The front bearing of a servo motor must be held in its pocket from behind, where no tool reaches once the rotor is in. 5,000 a year.

Datum: shaft axis and the bearing's rear face.
- Bearing 6000: outer ring 26 mm, which stands 0.2 mm proud of the housing. The inner ring, 15.1 mm across, turns.
- Three M3 screws come through the housing from the front, on a 35 mm circle at 60°, 180° and 300°. They end 3 mm behind the datum.
- The shaft is 13 mm thick here. Its 16 mm collar begins 3.7 mm behind the datum. Your part goes on before the bearing and stays on the shaft.
- Three housing ribs at 0°, 120° and 240° run lengthwise. They are 3.6 mm wide, with round inner ends centred 24.7 mm out.
- Keep within 27.5 mm of the axis, and clear of four round housing bosses at 60°, 150°, 240° and 330°, which reach in to 26.7 mm.

The shaft may be pushed inward with 30 N.

The screws arrive blind, so the part must bring its own threads and line them up by itself. A flat steel plate does both: stamped from S355, tapped, and zinc plated.

It is 3 mm thick. That gives six turns of M3 thread, ends flush with the screws, and leaves 0.7 mm of play before the collar. The bore of 14 mm passes the shaft but not the collar, so the plate can't get lost during assembly.

On the bearing's side the bore is countersunk to 17 mm, which keeps it more than 0.6 mm clear of the turning inner ring. The plate then bears on the outer ring alone, since that stands proud of the housing.

Three arms carry notches 4 mm wide, 0.2 mm clear of the ribs on each side. As the rotor slides in, the ribs lead the threads to the screws.

The part in build123d (millimetres):

```python
"""Retaining plate. Clamps the front bearing's outer ring. It is captive between that and the shaft's collar, and its notches run down the housing's guides"""

import math
from build123d import *

M3 = 3
PILOT_SCREW_R = 17.5
PILOT_SCREW_ANGLES = (60, 180, 300)
GUIDE_R = 24.7
GUIDE_W = 3.6
GUIDE_PLAY = 0.2
GUIDE_ANGLES = (0, 120, 240)
PLATE_R, PLATE_ARM_R, PLATE_ARM_W, PLATE_T = 23.5, 26.2, 16, 3
PLATE_BORE = 14
PLATE_RELIEF_D = 17


def polar(radius, angle):
    return radius * math.cos(math.radians(angle)), radius * math.sin(math.radians(angle))


def turned(point, angle):
    x, y = polar(1, angle)
    return point[0] * x - point[1] * y, point[0] * y + point[1] * x


PILOT_SCREWS = [polar(PILOT_SCREW_R, a) for a in PILOT_SCREW_ANGLES]


def rounded(corners):
    """A face through corners (x, y, radius)."""
    with BuildSketch() as face:
        Polygon(*[c[:2] for c in corners], align=None)
        for x, y, r in corners:
            if r:
                fillet(face.vertices().sort_by_distance((x, y, 0))[0], r)
    return face.sketch


def plate_corners():
    """Three notched arms, with a bulge for a screw between each two."""
    notch = GUIDE_W / 2 + GUIDE_PLAY
    half = [(GUIDE_R - notch, notch, notch - 0.1), (PLATE_ARM_R, notch, PLATE_T / 2), (PLATE_ARM_R, PLATE_ARM_W / 2, PLATE_T)]
    third = [*[(x, -y, r) for x, y, r in reversed(half)], *half, (*polar(PLATE_R, PILOT_SCREW_ANGLES[0]), 15)]
    return [(*turned(c, a), c[2]) for a in GUIDE_ANGLES for c in third]


with BuildPart() as plate:
    extrude(rounded(plate_corners()), amount=PLATE_T)
    with Locations(Plane.XY.rotated((180, 0, 0))):
        CounterSinkHole(PLATE_BORE / 2, PLATE_RELIEF_D / 2, counter_sink_angle=90)
    with Locations(*PILOT_SCREWS):
        Hole(M3 / 2)

result = plate.part
```
